Customers want somewhere to tie or screw small extras beside a gimbal's camera, and this part gives them that. It lies under the camera's cradle, whose flat underside is 27 mm below the point where the gimbal's axes cross. Measured from that point, M3 screws come down through the cradle 24 mm ahead, and 18 mm to one side. The camera's own 1/4-20 screw comes up straight below the point and may shift 2 mm fore or aft. On the second screw's side stands the arm that holds the tilt motor; its inner face is 48 mm from the crossing, and the part swings past it. The part turns every way with the camera, and anything more than 84 mm from the crossing can touch the ground. The motors have to turn its mass, so grams matter. Outdoor use, 2,000 a year.

Since every gram is swung by the motors, I use a thin sheet: phenolic laminate, 1.5 mm, drilled and routed. The plate weighs about 12 g.

It is cut from a 94 mm square centred on the front screw, 24 mm ahead of the crossing. The far corners would come too near the ground, so all four are cut back by 16 mm. That keeps the whole plate within 83 mm of the crossing. With its sides hollowed by 4 mm and its corners rounded, it is 92.3 mm across, and passes the tilt motor's arm with 1.8 mm to spare.

The rest of the area serves the extras. Six 2.2 mm slots round the middle and a curved 4 mm slot along each side take ties and straps. Eight 2.4 mm holes near the edges take M2 screws. Four 17 mm holes save weight and let leads through. An 11 x 6.6 mm slot clears the camera's screw over its full shift.

CAD program (build123d, mm):

```python
"""Payload plate, about its front screw: y points ahead, and the underside lies on z = 0."""

from functools import cache
from build123d import *

CLEAR_M2 = 2.4
CLEAR_M3 = 3.4
PLATE_T = 1.5
PAYLOAD_W, PAYLOAD_CORNER = 94, 16
PAYLOAD_CENTRE, THUMB_NUT_AT = (0, 24), (18, 0)  # the plate's two screws, from the crossing
TRIPOD_SLOT = (11, 6.6)


@cache
def make_payload_plate():
    sides = [Rot(0, 0, 90 * k) for k in range(4)]
    crossing, edge, corner = Pos(-PAYLOAD_CENTRE[0], -PAYLOAD_CENTRE[1]), PAYLOAD_W / 2, PAYLOAD_W / 2 - PAYLOAD_CORNER
    with BuildPart() as plate:
        with BuildSketch() as plan:
            with BuildLine():
                for side in sides:
                    add([side * Edge.make_three_point_arc((edge, -corner), (edge - 4, 0), (edge, corner)), side * Edge.make_line((edge, corner), (corner, edge))])
            make_face()
            fillet(plan.vertices(), 8)
            with GridLocations(60, 60, 2, 2):
                Circle(8.5, mode=Mode.SUBTRACT)
            for side in sides:
                SlotArc(side * Edge.make_three_point_arc((edge - 8.5, -13), (edge - 9.2, 0), (edge - 8.5, 13)), 4, mode=Mode.SUBTRACT)
            with Locations(*[Rot(0, 0, a) * Pos(22, 0) for a in (0, 45, 90, 135, 180, 225)]):
                SlotOverall(21, 2.2, mode=Mode.SUBTRACT)
            with Locations(crossing):
                SlotOverall(*TRIPOD_SLOT, rotation=90, mode=Mode.SUBTRACT)
        extrude(amount=PLATE_T)
        with Locations(*[side * Pos(edge - 4.5, y) for side in sides for y in (-25, 25)]):
            Hole(CLEAR_M2 / 2)
        with Locations((0, 0), crossing * Pos(*THUMB_NUT_AT)):
            Hole(CLEAR_M3 / 2)
    return plate.part


result = make_payload_plate()
```
